- Fixed bracket on one side of a drone's tilting camera head. The head's own servo pushes against it to tilt.
- Datum: tilt axis at the bracket's inner face; x rearward, y up, z outward; mm.
- Servo output: 3 mm, 15-tooth spline, reaching to z 2.8; 10 N mm rated, and a clutch slips at 20.
- Head: its side runs 0.3 inside z 0. A lug on it reaches to z 1.8; with the camera level it fills x -1.6 to 0, y 5.4 to 7. It must be stopped there and after 90°, camera down.
- Belly cover: its front wall is at x 15, with a slot 3.9 wide from z -0.25, open upward. The floor of slot and cover is at y -7.1, and the hull closes them at y 1.7. A 1.4 x 5 screw enters from outside at (21, -2.7), head seat at z 5.
- Visible from the side; up to 10 deep.
- 200,000 a year.

The servo reacts against this piece, so its output must not turn in it. I press the spline into a socket of 2.8 mm; the 3 mm teeth bite into the ABS and need no moulded teeth or screw.

The round body is a hollow cup in three steps, 17.5 mm across at the foot and 7.6 deep, with 1 mm walls. The depth leaves room for the socket's boss and for the stops. These are two ribs that the lug meets at level and at 90°. The servo can press the lug, 6.2 mm out, on them with no more than 20/6.2 = 3.2 N before its clutch slips. A knock on the head can press harder, for the ribs take all that the clutch doesn't. Counting only its hold on the cup's wall, 3.7 mm high and 1.5 mm from the lug's middle, a 1 mm rib of ABS yields (40 MPa) at 40 x 3.7 x 1²/6 / 1.5 = 16 N. With the clutch's share, that is a knock of 16 x 6.2 + 20 = 119 N mm.

An arm 3.6 mm thick runs back through the belly's slot to the screw. Its 3.1 mm boss reaches 1.5 mm past the inner face, and the 5 mm screw ends inside it. The slot and the screw together keep the arm from turning.

The model, in CadQuery:

```python
"""Left cheek."""

import math
import cadquery as cq

WALL = 1.0
PIN_DRAFT = 0.6  # bosses, ribs and bores
PLAY = 0.2  # between mouldings that move
GAP = 0.1  # on each side, between mouldings that sit in each other
SMALL_PILOT = 1.1
SMALL_BOSS = 3.1
LUG_R = 6.2
LUG_W = 1.6
OUTPUT_D = 3
CHEEK_STEPS = ((17.5, 4.9), (14.4, 6.3), (9.6, 7.6))
CHEEK_HOLE, CHEEK_HOLE_ANGLE, CHEEK_ARM_H, CHEEK_SCREW = (4.6, 2.6), 37, 3.6, (21, -2.7)
CHEEK_ARM = ((4, -7, 25, 1.5), (4, -7, 14.7, 3.6))  # two overlapping rectangles, corner to corner


def post(at, root, tip, d, draft=PIN_DRAFT):
    """An upright boss or core pin, d across at its tip."""
    high = abs(tip - root)
    pnt, way = cq.Vector(*at, root), cq.Vector(0, 0, math.copysign(1, tip - root))
    if not draft:
        return cq.Solid.makeCylinder(d / 2, high, pnt, way)
    return cq.Solid.makeCone(d / 2 + high * math.tan(math.radians(draft)), d / 2, high, pnt, way)


def hole(at, z0, z1, d):
    return post(at, z0, z1, d, 0)


def lead_in(at, z, d, way, size=0.3):
    """The chamfer at the mouth of a hole that runs from z along way."""
    return post(at, z - way * 0.05, z + way * size, d, 45)


def rib(x, y, across, along, root, tip):
    """A rib that hangs from root, across by along at its tip."""
    spread = 2 * (root - tip) * math.tan(math.radians(PIN_DRAFT))
    return (
        cq.Workplane("XY", origin=(x, y, root))
        .rect(across + spread, along + spread)
        .extrude(tip - root, taper=PIN_DRAFT)
    )


def polar(radius, angle):
    return radius * math.cos(math.radians(angle)), radius * math.sin(math.radians(angle))


def cheek_body(by=0.0):
    body = cq.Workplane("XY")
    for d, high in CHEEK_STEPS:
        step = cq.Workplane(obj=post((0, 0), -by, high - by, d - 2 * by - 0.15, 1))
        if not by:
            step = step.faces(">Z").edges().fillet(0.6)
        body = step if not body.solids().vals() else body.union(step)
    for x0, y0, x1, y1 in CHEEK_ARM:
        body = body.union(
            cq.Workplane("XY", origin=((x0 + x1) / 2, (y0 + y1) / 2, -by))
            .rect(x1 - x0 - 2 * by, y1 - y0 - 2 * by)
            .extrude(CHEEK_ARM_H, taper=PIN_DRAFT)
        )
    return body


def cheek_vent():
    """The slot in the cheek's rim."""
    (length, width), way = CHEEK_HOLE, 180 - CHEEK_HOLE_ANGLE
    start = CHEEK_STEPS[0][0] / 2 - 1.9
    frame = cq.Plane(
        origin=(*polar(start, way), CHEEK_STEPS[0][1] / 2),
        xDir=(*polar(1, way + 90), 0),
        normal=(*polar(1, way), 0),
    )
    outline = cq.Sketch().rect(length, width).vertices().fillet(width / 2 - 0.05)
    return cq.Workplane(frame).placeSketch(outline).extrude(50 - start)


def make_cheek():
    """x rearward, y up, z outward, for the left one, which takes the servo's output."""
    roof = CHEEK_STEPS[-1][1] - WALL
    cheek = (
        cheek_body()
        .cut(cheek_body(WALL))
        .cut(cheek_vent())
        .union(post(CHEEK_SCREW, CHEEK_ARM_H - WALL / 2, -1.5, SMALL_BOSS))
        .union(hole(CHEEK_SCREW, CHEEK_ARM_H, CHEEK_ARM_H + GAP, SMALL_BOSS + 1))
        .cut(post(CHEEK_SCREW, CHEEK_ARM_H + GAP, -1.5, SMALL_PILOT))
    )
    # The ribs that the head's lug meets when it is level and when it looks straight down
    stops = (
        rib(WALL / 2 + 0.04, LUG_R + 1, WALL, 4, roof, PLAY),
        rib(-LUG_R - 1, -LUG_W - WALL / 2 - 0.04, 4, WALL, roof, PLAY),
    )
    for stop in stops:
        cheek = cheek.union(stop.intersect(cheek_body(WALL / 2)))
    # The teeth of the servo's spline bite into this socket
    return (
        cheek.union(post((0, 0), roof + WALL / 2, 0, OUTPUT_D + 2.2))
        .cut(hole((0, 0), 0, 3, OUTPUT_D - 2 * GAP))
        .cut(lead_in((0, 0), 0, OUTPUT_D - 2 * GAP, 1))
        .cut(post((0, 0), 3, roof, OUTPUT_D - 1))
    )


result = make_cheek()
```
